Please design the piece that holds a small fan motor in the mouth of its heat sink. Datum: shaft axis, at the motor's front face; z points forward.

The motor can is 32 mm across. Its face has a boss 6.4 mm across and 1.5 mm high, and two M2.5 threads, 3.5 mm deep, at x = ±8.5. The screws are M2.5 × 4 with heads 2.1 mm high. The sink's front face lies at z = 0 as well, with ports for ST2.9 screws at x = ±20.5. Air flows forward round the motor, so cover as little of the opening as you can. A spinning hub, 10 mm across, ends at z = 5.5.

The motor weighs 43 g, centred 10 mm behind the face; the rotor about 30 g, 17 mm ahead. Torque is about 2 mN m. The sink can reach 120 °C. Two per fan: 120,000 a year.

Both faces lie in one plane, so a flat blank is enough and no bends are needed. It is pierced and blanked from 1.5 mm 5052-H32. That thickness brings the motor's boss flush, leaves the screws 2.5 mm of thread in the motor, and keeps their heads 1.9 mm behind the hub's end.

The load is slight: motor and rotor weigh about 0.7 N together and nearly balance across the plate, 430 against 510 g mm.

The outline is a 32 mm disc, no larger than the motor behind it, with two 9 mm wide ears, 50 mm across in all. Air passes above and below the ears. The 6.6 mm centre hole fits over the boss and centres the motor. The screw holes are 2.9 and 3.4 mm; the ear holes keep 2.8 mm of metal to the edge. Radii of 2 mm ease the corners between ears and disc.

The model, in FreeCAD:

```python
"""Motor bracket."""

import FreeCAD as App
import Part
from FreeCAD import Vector

M3_CLEAR = 3.4
PORT_X = 20.5
MOTOR_D, BRACKET_T, EAR_R = 32, 1.5, 4.5
BRACKET_HOLE = 6.6
MOTOR_SCREW_CLEAR = 2.9
MOTOR_SCREW_X = 8.5


outline = Part.Wire([
    Part.LineSegment(Vector(-PORT_X, -EAR_R, 0), Vector(PORT_X, -EAR_R, 0)).toShape(),
    Part.Arc(Vector(PORT_X, -EAR_R, 0), Vector(PORT_X + EAR_R, 0, 0), Vector(PORT_X, EAR_R, 0)).toShape(),
    Part.LineSegment(Vector(PORT_X, EAR_R, 0), Vector(-PORT_X, EAR_R, 0)).toShape(),
    Part.Arc(Vector(-PORT_X, EAR_R, 0), Vector(-PORT_X - EAR_R, 0, 0), Vector(-PORT_X, -EAR_R, 0)).toShape(),
])
ears = Part.Face(outline).extrude(Vector(0, 0, BRACKET_T))

bracket = Part.makeCylinder(MOTOR_D / 2, BRACKET_T).fuse(ears).removeSplitter()
corners = [
    e for e in bracket.Edges
    if e.BoundBox.ZLength > BRACKET_T / 2 and abs(e.CenterOfMass.x) < MOTOR_D / 2
]
bracket = bracket.makeFillet(2, corners)

holes = [
    Part.makeCylinder(d / 2, BRACKET_T + 2, Vector(x, 0, -1))
    for x, d in (
        (0, BRACKET_HOLE),
        (-MOTOR_SCREW_X, MOTOR_SCREW_CLEAR),
        (MOTOR_SCREW_X, MOTOR_SCREW_CLEAR),
        (-PORT_X, M3_CLEAR),
        (PORT_X, M3_CLEAR),
    )
]

result = bracket.cut(holes)
Part.show(result)
```
